- The part joins a hexacopter's fold to its motor pod. 300 are needed a year.
- Datum: the tube's inner end.
- Inner neighbour: a round socket of 25.1 mm bore that covers the first 43 mm, glued.
- Outer neighbour: a clamping socket of the same bore, from 292 mm to its stop at 330 mm.
- One 3 mm spring pin at 22 mm and one at 324 mm, both from the same side, set the motor's axis upright to the fold. Neither may cross the bore.
- Three leads run inside in a loose coil about 17 mm across.
- Load: 42.5 N across the tube, at the motor's axis 371 mm from the datum.
- Every gram counts six times. Sun and rain.

The sockets ask for 25 mm outside, which leaves the wall and the metal to choose. The worst section is the inner socket's mouth: 42.5 N × 328 mm = 13.9 N m. With a 1 mm wall the section modulus is 435 mm³, so the stress is 32 MPa, far under 6061's 276 MPa, and the tube bends 1.3 mm. A 2 mm wall would add about 60 g a tube for stiffness that nobody asked for. The 23 mm bore clears the coil of leads.

It is drawn 6061-T6 tube, sawn to 330 mm, drilled in a jig and anodised. The two pin holes are 3.1 mm and go through one wall only, in one line, so the pins fix the angle between fold and motor and nothing crosses the leads. Each lies inside a socket, where its neighbour supports the wall.

The model, in FreeCAD:

```python
"""Arm tube."""

import FreeCAD as App
import Part
from FreeCAD import Vector

TUBE_D = 25
TUBE_WALL = 1
TUBE_FROM = 20
TUBE_L = 330
PIN_PLAY = 0.1
TUBE_PIN, KNUCKLE_PIN_AT, POD_PIN_AT = (3, 4), 42, -47  # a spring pin at each end of the tube sets the rotor's axis
MOTOR_AT = 391


def tube(d, wall, length):
    outer = Part.makeCylinder(d / 2, length)
    bore = Part.makeCylinder(d / 2 - wall, length + 2, Vector(0, 0, -1))
    return outer.cut(bore)


ARM_TUBE_HOLES = [KNUCKLE_PIN_AT - TUBE_FROM, MOTOR_AT + POD_PIN_AT - TUBE_FROM]
d = TUBE_D
wall = TUBE_WALL
length = TUBE_L
holes = ARM_TUBE_HOLES
pin = TUBE_PIN[0]
way = Vector(0, -1, 0)

piece = tube(d, wall, length)
for z in holes:
    piece = piece.cut(Part.makeCylinder((pin + PIN_PLAY) / 2, d, Vector(0, 0, z), way))

result = piece
Part.show(result)
```
